Each jaw of a robot gripper rides on one of these. It runs in an open T-slot, is driven by a pinion and carries a finger. X is from the pinion's axis with the grip face at 34; heights are from the slot's floor.

- Slot: 14 wide and 7 high, neck 6 wide, head's top at 13. The head is round, radius 51.5.
- Pinion: module 1, 18 teeth, 20°, axis 15 mm from the slot's centre; the slot is lowered over it.
- Travel: from 3.5 mm outward to 34 mm inward, where the fingers meet.
- Stop pin: 4 mm, fixed at X 8, 3 mm off the slot's centre away from the pinion, reaching 2.7 high.
- Finger: three M3 screws at X 26, 35 and 44, seat at height 15.
- Load: 300 N, along or across, 27 mm above the seat.
- Chips and coolant, greased. 1,600 a year.

One piece has to be gear, guide and finger mount, so I take 42CrMo4: milled with stock on the T, rack cut, teeth hardened, then ground to fit the slot and blackened.

Length fights tilt. The bar runs from X −10 to about 51, where its end follows the head's edge. The rack is cut straight into the flank, 16 gaps or 50 mm, enough for 37.5 mm of travel.

The neck is the sideways guide and also the weakest section. A 300 N push across the slot, 35 mm above the T's shoulders, makes 10.5 N m. Over the finger's 26 mm of neck that is 10,500 / (26 × 5.94² / 6), about 70 MPa.

The stop groove underneath is closed at both ends, so the slider can't leave the open slot. It allows 0.4 mm beyond the point where the fingers meet. The inner end is chamfered to enter the slot, and the rack's lower edge to pass over the pinion.

The model, in build123d:

```python
"""Slider. Its x is taken from the pinion's axis as the jaw stands, its z from its underside; the rack is on its +y flank.

Heights named _Z are taken from the gripper's wrist face, 121 below the slot's floor.
"""

import math
from build123d import *

PITCH = {2: 0.4, 2.5: 0.45, 3: 0.5, 4: 0.7, 5: 0.8, 6: 1, 12: 1.5}  # metric threads
RUN_OUT = 2  # pitches drilled under a blind thread
LEAD_IN = 0.5  # chamfer on the inner end and the rack's lower edge
EDGE = 0.3  # broken edges
SEAM_Z = 114
RIM_R = 51.5
SLOT_Y, SLOT_FLOOR, SLOT_W, SLOT_H, NECK_W = 15, 7, 14, 7, 6
STOP_X = 8
STOP_Y = 18
STOP_TIP_D = 4
MODULE = 1
TEETH = 18
PRESSURE_ANGLE = 20
PITCH_R = MODULE * TEETH / 2
RACK_GAPS, RACK_FIRST_X = 16, -2.5 * math.pi * MODULE
STROKE, GRIP_X = 37.5, 34  # travel of one jaw, and its grip face as it stands
GUIDE_PLAY, FLANK_PLAY = 0.06, 0.2  # the head's anodising takes up 0.025 of each
SLIDER_X0, SLIDER_TOP_Z = -10, 136
SLIDER_Z = SEAM_Z + SLOT_FLOOR + GUIDE_PLAY / 2
SLIDER_H = SLIDER_TOP_Z - SLIDER_Z
STOP_GROOVE_W, STOP_GROOVE_DEPTH, OVERTRAVEL = 4.4, 3.1, 0.4  # the fingers meet before the groove ends
STOP_GROOVE_L, STOP_GROOVE_X = STROKE + STOP_TIP_D + OVERTRAVEL, STOP_X + GRIP_X - (STROKE - OVERTRAVEL) / 2
FINGER_HOLES_X, FINGER_TAP = [26 + 9 * k for k in range(3)], 6.5
DOWN = (Align.CENTER, Align.CENTER, Align.MAX)


def half_section(*points):
    """Half of a turned section, as (radius, z)."""
    with BuildSketch(Plane.XZ) as section:
        Polygon(*points, align=None)
    return section.sketch


def tapped_hole(d, depth, run_out=RUN_OUT):
    """A blind thread at the current places, drilled run_out pitches deeper."""
    Cylinder(d / 2, depth, align=DOWN, mode=Mode.SUBTRACT)
    Cylinder((d - PITCH[d]) / 2, depth + run_out * PITCH[d], align=DOWN, mode=Mode.SUBTRACT)


with BuildPart() as slider:
    with BuildSketch(Plane.YZ.offset(SLIDER_X0)):
        Rectangle(SLOT_W - FLANK_PLAY, SLOT_H - GUIDE_PLAY, align=(Align.CENTER, Align.MIN))
        Rectangle(NECK_W - GUIDE_PLAY, SLIDER_H, align=(Align.CENTER, Align.MIN))
    extrude(amount=RIM_R - SLIDER_X0)
    chamfer(slider.faces().sort_by(Axis.X)[0].edges(), LEAD_IN)  # leads it into the slot
    end = half_section((0, 0), (RIM_R - EDGE, 0), (RIM_R, EDGE), (RIM_R, SLIDER_H), (0, SLIDER_H))
    revolve(Pos(0, SLOT_Y) * end, Axis((0, SLOT_Y, 0), (0, 0, 1)), mode=Mode.INTERSECT)  # its end follows the head's, and is eased where it bears on the floor
    with Locations(Pos(0, (SLOT_W - FLANK_PLAY) / 2, 0) * Rot(45, 0, 0)):  # leads the rack over the pinion
        Box(3 * RIM_R, LEAD_IN * math.sqrt(2), LEAD_IN * math.sqrt(2), mode=Mode.SUBTRACT)
    slope, quarter = math.tan(math.radians(PRESSURE_ANGLE)), math.pi * MODULE / 4
    with BuildSketch():  # rack
        with Locations(*[(RACK_FIRST_X + k * math.pi * MODULE, SLOT_Y - PITCH_R) for k in range(RACK_GAPS)]):
            Polygon(*[(side * (quarter + y * slope), y) for side, y in ((-1, -1.25 * MODULE), (1, -1.25 * MODULE), (1, MODULE), (-1, MODULE))], align=None)
    extrude(amount=SLOT_H, mode=Mode.SUBTRACT)
    with BuildSketch():  # the stop screw's groove
        with Locations((STOP_GROOVE_X, SLOT_Y - STOP_Y)):
            SlotOverall(STOP_GROOVE_L, STOP_GROOVE_W)
    extrude(amount=STOP_GROOVE_DEPTH, mode=Mode.SUBTRACT)
    with Locations(*[(x, 0, SLIDER_H) for x in FINGER_HOLES_X]):
        tapped_hole(3, FINGER_TAP)

result = slider.part
```
